Two N20 gear motors drive the tracks of a small robot, and we need something to hold them. Datum: on the hull's floor, midway between the wheels and below the shafts; x forward, y left.

The shafts lie along y, 8 mm up. Each gearbox is 12 wide, 10 high and 9 long, with a 15 mm can behind it. Its face has a 4 mm boss and two M1.6 threads, 1.5 deep, at 4.5 mm either side of the shaft. The shaft is 10 mm long and must enter a wheel starting at y = ±42.4 by at least 7 mm.

The side plates stand from y = ±32.5 to ±35 and may be cut through; beyond ±36, stay within 14 mm of the shaft's axis. The rear wall is at x = -8.4. Its ledge, 12.6 wide and 3 deep, has to be passed from above. Two 2 mm tapping screws come up through the floor at (10, ±26) and reach 5.3 mm above it. A circuit board lies 19.4 mm up.

Each track pulls 4.9 N at y = ±47.1, and a blocked motor gives off 1.1 W. 25 a year.

For 7 mm of shaft in the wheel, the gearbox faces must stand beyond the side plates. I make one beam, 83.6 mm long, whose ends pass through them and stop 0.6 mm short of the wheels. With 1.6 mm end walls the gearboxes sit at y = ±40.2, so 7.8 mm of shaft enters and the pull acts only 6.9 mm from the gearbox.

Each gearbox sits in a closed end with 0.1 mm of play per side, held by two countersunk M1.6 x 3 screws that use 1.4 mm of its thread. Between the ends the top is open for 62.4 mm, so the motors go in from above and their cans can cool.

A solid bar along the front, 8 mm high, takes the floor screws. The beam's own rear wall has a gap 13.4 mm wide to pass the ledge.

Blocked motors get warm, so I choose PETG, which softens later than PLA. It is printed solid on its underside, so bending runs along the layers.

CAD program (FreeCAD, mm):

```python
"""Motor mount."""

import FreeCAD as App
import Part
from FreeCAD import Vector

RIGHT, LEFT = -1, 1
SIDES = (RIGHT, LEFT)
SMALL_PILOT_D = 1.6
FIT = 0.2  # play between prints that push together
LEAD_IN = 0.4
PITCH = 12.7
LINKS = 26
TEETH = 10
WHEEL_W = 9.4
RUN_LINKS = (LINKS - TEETH) // 2
IDLER_X = 45
SPROCKET_X = IDLER_X - RUN_LINKS * PITCH
TRACK_Y = 47.1  # the middle of each track and of its wheels
WHEEL_IN = TRACK_Y - WHEEL_W / 2
HULL_L = 135
HULL_W = 70
AXLE_H = 11
WALL = 2.5
FLOOR_T = 3
NOSE_X, SIDE_Y = HULL_L / 2, HULL_W / 2
INNER_X, INNER_Y = NOSE_X - WALL, SIDE_Y - WALL
TAB_DEPTH = 6.5
MOTOR_W = 12
MOTOR_H = 10
MOTOR_GEARS = 9
MOTOR_BOSS_D = 4
MOTOR_SCREW_D = 1.6
MOTOR_HEAD_D = 3
MOTOR_SCREW_X = 4.5
MOUNT_WALL, MOUNT_END_WALL, MOUNT_CORNER, MOUNT_GAP = 2, 1.6, 1.5, 0.6
MOUNT_END_Y = WHEEL_IN - MOUNT_GAP
MOTOR_Y = MOUNT_END_Y - MOUNT_END_WALL  # the gearbox's face
MOUNT_AXLE_H = AXLE_H - FLOOR_T
MOUNT_W, MOUNT_H = MOTOR_W + FIT + 2 * MOUNT_WALL, MOUNT_AXLE_H + (MOTOR_H + FIT) / 2 + MOUNT_WALL
SPINE_X, SPINE_H, MOUNT_SCREWS = 13.5, 8, [(10, side * 26) for side in SIDES]
USB_WINDOW = (12.6, 9.5)
USB_LEDGE = 3
MOUNT_PILOTS = [([(x, y, 0) for x, y in MOUNT_SCREWS], (0, 0, 1), SMALL_PILOT_D, TAB_DEPTH)]


def pilot_holes(piece, groups):
    """Cuts the pilot holes, each with its lead-in, into the piece."""
    for mouths, way, d, depth in groups:
        for at in mouths:
            piece = piece.cut(Part.makeCylinder(d / 2, depth, Vector(*at), Vector(*way)))
            piece = piece.cut(Part.makeCone(d / 2 + 0.2, d / 2, 0.2, Vector(*at), Vector(*way)))
    return piece


def mount_outline(y):
    """The section of the motor mount's noses, which stands on its origin."""
    w, h, c = MOUNT_W / 2, MOUNT_H, MOUNT_CORNER
    points = [(-w + c, 0), (w - c, 0), (w, c), (w, h - c), (w - c, h), (-w + c, h), (-w, h - c), (-w, c)]
    points.append(points[0])
    return Part.Face(Part.makePolygon([Vector(x, y, z) for x, z in points]))


def centred_box(length, width, height, x, z):
    """A box with the middle of its underside at x, 0, z."""
    return Part.makeBox(length, width, height, Vector(x - length / 2, -width / 2, z))


# One beam for both motors; its origin is on its underside, below the shafts. Each gearbox is screwed by its face into a closed nose
pocket_w, pocket_h = MOTOR_W + FIT, MOTOR_H + FIT
mount = mount_outline(-MOUNT_END_Y).extrude(Vector(0, 2 * MOUNT_END_Y, 0))
end_edges = [e for e in mount.Edges if abs(abs(e.CenterOfMass.y) - MOUNT_END_Y) < 0.001]
mount = mount.makeChamfer(LEAD_IN, end_edges)
spine_w = 2 * (INNER_Y - FIT)
mount = mount.fuse(Part.makeBox(SPINE_X, spine_w, SPINE_H, Vector(0, -spine_w / 2, 0))).removeSplitter()

mount = mount.cut(centred_box(pocket_w, 2 * MOTOR_Y, pocket_h, 0, MOUNT_AXLE_H - pocket_h / 2))
# open over the cans, which go in from above and cool there
mount = mount.cut(centred_box(MOUNT_W, 2 * (MOTOR_Y - MOTOR_GEARS), MOUNT_WALL, 0, MOUNT_AXLE_H + pocket_h / 2))
# passes the ledge under the board
mount = mount.cut(centred_box(2 * (USB_LEDGE + LEAD_IN), USB_WINDOW[0] + 2 * LEAD_IN, MOUNT_H, -INNER_X - SPROCKET_X, 0))

boss_r = (MOTOR_BOSS_D + FIT) / 2
screw_r, head_r = (MOTOR_SCREW_D + FIT) / 2, MOTOR_HEAD_D / 2
for side in SIDES:
    outward, inward = Vector(0, side, 0), Vector(0, -side, 0)
    end = Vector(0, side * MOUNT_END_Y, MOUNT_AXLE_H)
    mount = mount.cut(Part.makeCylinder(boss_r, MOUNT_END_WALL, end, inward))
    for x in (-MOTOR_SCREW_X, MOTOR_SCREW_X):
        at = end + Vector(x, 0, 0)
        mount = mount.cut(Part.makeCylinder(screw_r, MOUNT_END_WALL, at, inward))
        mount = mount.cut(Part.makeCone(head_r, screw_r, head_r - screw_r, at, inward))
    mount = mount.cut(Part.makeCone(boss_r + 0.3, boss_r, 0.3, Vector(0, side * MOTOR_Y, MOUNT_AXLE_H), outward))
mount = pilot_holes(mount, MOUNT_PILOTS)

result = mount.removeSplitter()
Part.show(result)
```
